The carrier joins a wafer scriber's four Y bearing housings and bears its rotary table. x, y from the table's pivot.

- Housings: 44 mm long, at y ±77. Their flat seats run from x ±80 to upright shoulders at x ±107, which the carrier must hold 214 mm apart. M4 threads at (±87, ±63) and (±87, ±91). At (±87, ±77) an M5 clamp screw with Ø10 washer must bear on the housing itself.
- Pivot: Ø20, flange below, three M4 screws on Ø33 at 90°, 210°, 330°.
- Above: a Ø110 thrust washer; outside it a disc turns 4 mm over the top face.
- Below: bracket with M4 threads at (91, −10) and (91, 16); a pad sliding ±5 mm at (−90, −12); a plate 3 mm under the seats' level, which the carrier passes over along y, with a 60 mm wide slot for the pivot's Ø44 flange and its screws.
- Left edge: a lug, M3 screws at y −20 and −4.

A 50 N hand on each side twists its rear housing, 73 mm outside the shaft. Dry room; 40 a year.

Everything meets on two parallel faces, so the carrier is a flat plate, 214 × 198 × 6 mm in 6061-T6. It is milled from plate of that thickness, so the washer's and pad's faces need no cutting, and is then anodised.

- **Width:** the side edges butt against the housings' shoulders and so set them 214 mm apart.
- **M4 screws:** their heads are 4 mm high and would touch the disc. Sunk 3.5 mm, they stand 0.5 mm proud and leave 3.5 mm free.
- **Clamp screws:** Ø11 holes let the Ø10 washers through to the housings.
- **Pivot:** a Ø20 hole centres it. Its screws come from below into threads in the plate, so no head lies under the thrust washer.
- **Lug:** two M3 threads, 8 mm deep, in the left edge.
- **Strength:** suppose the 44 mm strip over one rear housing takes the whole twist, 50 × 73 = 3,650 N·mm. Less its holes, 17 mm remains: 6 × 3,650 / (17 × 6²) = 36 MPa, far below yield.

The model, in CadQuery:

```python
"""Carrier. z = 0 on its top."""

import cadquery as cq

PITCH = {2: 0.4, 2.5: 0.45, 3: 0.5, 4: 0.7, 5: 0.8, 6: 1}
CLEAR = {2: 2.4, 2.5: 2.9, 3: 3.4, 4: 4.5, 5: 5.5, 6: 6.6}
CAP_SINK = {2: 4.3, 2.5: 5, 3: 6, 4: 8, 5: 10, 6: 11}
Y_SHAFT_X = 107
HOUSING_L = 44
HOUSING_SCREW, HOUSING_PITCH = 20, 14
CARRIER_HALF, CARRIER_T, CARRIER_SINK = 99, 6, 3.5
CARRIER_CLAMP_HOLE = 11
Y_HOUSING_Y, CARRIER_SCREW_X = CARRIER_HALF - HOUSING_L / 2, Y_SHAFT_X - HOUSING_SCREW
CARRIER_CLAMPS = [(i * CARRIER_SCREW_X, j * Y_HOUSING_Y) for i in (-1, 1) for j in (-1, 1)]
CARRIER_SCREWS = [(x, y + k * HOUSING_PITCH) for x, y in CARRIER_CLAMPS for k in (-1, 1)]
LUG_SCREWS = 8
Y_LUG_Y = -12
PIVOT_D = 20
PIVOT_PCD = 33
PIVOT_SCREWS = (90, 210, 330)
ANGLE_BRACKET_SCREWS = [(91, -10), (91, 16)]


def tap(size, depth, mouths):
    """Blind threads; the core drill goes three pitches deeper."""
    threads = mouths.circle(size / 2).extrude(depth)
    cores = mouths.circle((size - PITCH[size]) / 2).extrude(depth + 3 * PITCH[size])
    return threads.union(cores)


lug_mouths = cq.Workplane("YZ", origin=(-Y_SHAFT_X, 0, -CARRIER_T / 2)).pushPoints(
    [(Y_LUG_Y - LUG_SCREWS, 0), (Y_LUG_Y + LUG_SCREWS, 0)]
)

carrier = (
    cq.Workplane("XY")
    .rect(2 * Y_SHAFT_X, 2 * CARRIER_HALF)
    .extrude(-CARRIER_T)
    .pushPoints([(0, 0)])
    .hole(PIVOT_D)
    .polarArray(PIVOT_PCD / 2, PIVOT_SCREWS[0], 360, len(PIVOT_SCREWS))
    .hole(4)
    .pushPoints(CARRIER_SCREWS + ANGLE_BRACKET_SCREWS)
    .cboreHole(CLEAR[4], CAP_SINK[4], CARRIER_SINK)
    .pushPoints(CARRIER_CLAMPS)
    .hole(CARRIER_CLAMP_HOLE)
    .cut(tap(3, 8, lug_mouths))
)

result = carrier
```
